This link steers a swinging frame by holding two ball joints 322.5 mm apart, centre to centre, in one level plane. Each joint is a bought rod end with a right-hand M12 male stud that ends 54 mm from the ball's centre; its thread is 33 mm long and takes a 6 mm jam nut. The link works in pull and push at up to 4.1 kN, moves slowly by hand a few times a day, and must let a fitter correct the distance at assembly in steps of about 1 mm. Indoors; 60 a year.

The job is a strut with a female thread at each end, so I use 20 mm round S355 bar, sawn to 262.5 mm. That puts each end 30 mm from its ball: 6 mm for the jam nut, and 24 mm of stud in the link, two diameters.

Each thread is 30 mm deep, so a stud can still go further in. Both threads are right-hand, like the rod ends. The fitter takes one joint off its pin and gives it half a turn, which changes the length by 0.9 mm.

Round an M12 thread, 20 mm bar leaves 4 mm of wall. There, 4.1 kN over 201 mm² is 20 MPa. Euler's formula puts buckling at 157 kN, but that would be 500 MPa in the bar, past its yield of 345 MPa. So it yields before it buckles, first at the threads, at about 69 kN. That is 17 times the load, so neither is a concern.

Bright bar needs no turning on its outside. Sawing and two tapped ends are all the machining.

The model, in CadQuery:

```python
"""Guide link. Steers the end frame as the door opens: the legs first draw straight back from the patient and between the posts, then swing aside. Its rod ends set the orthosis in line with the belt"""

import math
import cadquery as cq

PITCH = {3: 0.5, 4: 0.7, 5: 0.8, 6: 1, 8: 1.25, 10: 1.5, 12: 1.75, 20: 2.5}
COLUMN_AT = (625, 553)
COLUMN_TURN = -45
COLUMN_D = 210
HINGE_AT = (235, COLUMN_D)
ELBOW_Y = 162
GUIDE_AT, GUIDE_ARM = (10, 125), (170, 55)  # the guide link's pivots: on the upper hinge block, and by radius and angle from the elbow
GUIDE_NECK = 30
UPRIGHT_X = 1005


def polar(r, degrees):
    return r * math.cos(math.radians(degrees)), r * math.sin(math.radians(degrees))


def tap(d, depth):
    """Blind threads: the core hole runs three pitches deeper and ends in the drill's point."""
    core, deep = round(d - PITCH[d] + 0.01, 1), depth + 3 * PITCH[d]
    return (
        cq.Workplane("XZ")
        .polyline([
            (0, 0),
            (d / 2, 0),
            (d / 2, depth),
            (core / 2, depth),
            (core / 2, deep),
            (0, deep + 0.3 * core),
        ])
        .close()
        .revolve(360, (0, 0), (0, 1))
    )


COLUMN = cq.Location((*COLUMN_AT, 0), (0, 0, 1), COLUMN_TURN)
ELBOW = cq.Vector(UPRIGHT_X, ELBOW_Y)
GUIDE_ENDS = (
    cq.Vector((COLUMN * cq.Location((*HINGE_AT, 0)) * cq.Location((*GUIDE_AT, 0))).toTuple()[0]),
    ELBOW + cq.Vector(*polar(*GUIDE_ARM)),
)
GUIDE = GUIDE_ENDS[1] - GUIDE_ENDS[0]
d = 20
long = round(GUIDE.Length - 2 * GUIDE_NECK, 2)
thread = 12
deep = 2.5

hole = tap(thread, deep * thread)

result = (
    cq.Workplane("XY")
    .circle(d / 2)
    .extrude(long)
    .cut(hole)
    .cut(hole.mirror("XY").translate((0, 0, long)))
)
```
